Spacers are needed for a three-level chassis: a tray, a 6 mm cover and a deck, with four spacers in each of the two storeys. The deck's underside lies 171 mm above the tray's upper face, and the cover should come halfway, clear of battery packs 72 mm tall. M5 screws enter from below the tray and from above the deck, reaching up to 13 mm into a spacer. At the cover, an M5 stud 25 mm long joins the upper and lower spacers through the plate. In the lower storey each one passes through a 12.5 mm hole in a frame. About 2 kg rests on the lower four, and knocks reach 5 g sideways. It is dry inside. Yearly need: 400.

Halfway means one length for both storeys: (171 − 6) / 2 = 82.5 mm. That clears the packs by 10.5 mm, and all eight are the same piece.

Hexagon bar of 6061, 10 mm across flats, is sawn, faced to length and tapped. A spanner can hold it while the stud and screws go in, and at 11.5 mm over its corners it passes the 12.5 mm hole.

Sideways at 5 g, 98 N is shared by four posts, each held at both ends. That makes 24.5 × 82.5 / 2 = 1 N m at a tapped end, or about 10 MPa, so the size comes from the thread and not from strength.

Each end has 15 mm of M5 thread, 2 mm more than the longest screw reaches, so no screw bottoms before it clamps.

The model, in CadQuery:

```python
"""Chassis post."""

import math

import cadquery as cq

PITCH = {3: 0.5, 4: 0.7, 5: 0.8, 6: 1, 8: 1.25, 10: 1.5, 12: 1.75}
DRILL_POINT = 0.3
CHASSIS_Z = 90
TRAY_T = 6
DECK_T = 3
POST_AF = 10
POST_THREAD_L = 15
POST_L = (2 * CHASSIS_Z - 2 * TRAY_T - DECK_T) / 2


def drilled(d, depth):
    """How deep the point of the tap drill goes under a thread: three pitches further, and its cone."""
    return round(depth + 3 * PITCH[d] + DRILL_POINT * (d - PITCH[d]), 2)


def tapped(d, depth):
    """A blind tapped hole down from z = 0."""
    core, floor = (d - PITCH[d]) / 2, depth + 3 * PITCH[d]
    return (
        cq.Workplane("XZ")
        .polyline([(0, 0), (d / 2, 0), (d / 2, -depth), (core, -depth), (core, -floor), (0, -drilled(d, depth))])
        .close()
        .revolve(360, (0, 0, 0), (0, 1, 0))
    )


hole = tapped(5, POST_THREAD_L)

post = (
    cq.Workplane("XY")
    .polygon(6, POST_AF / math.cos(math.pi / 6))
    .extrude(POST_L)
    .cut(hole.translate((0, 0, POST_L)))
    .cut(hole.rotate((0, 0, 0), (1, 0, 0), 180))
)

result = post
```
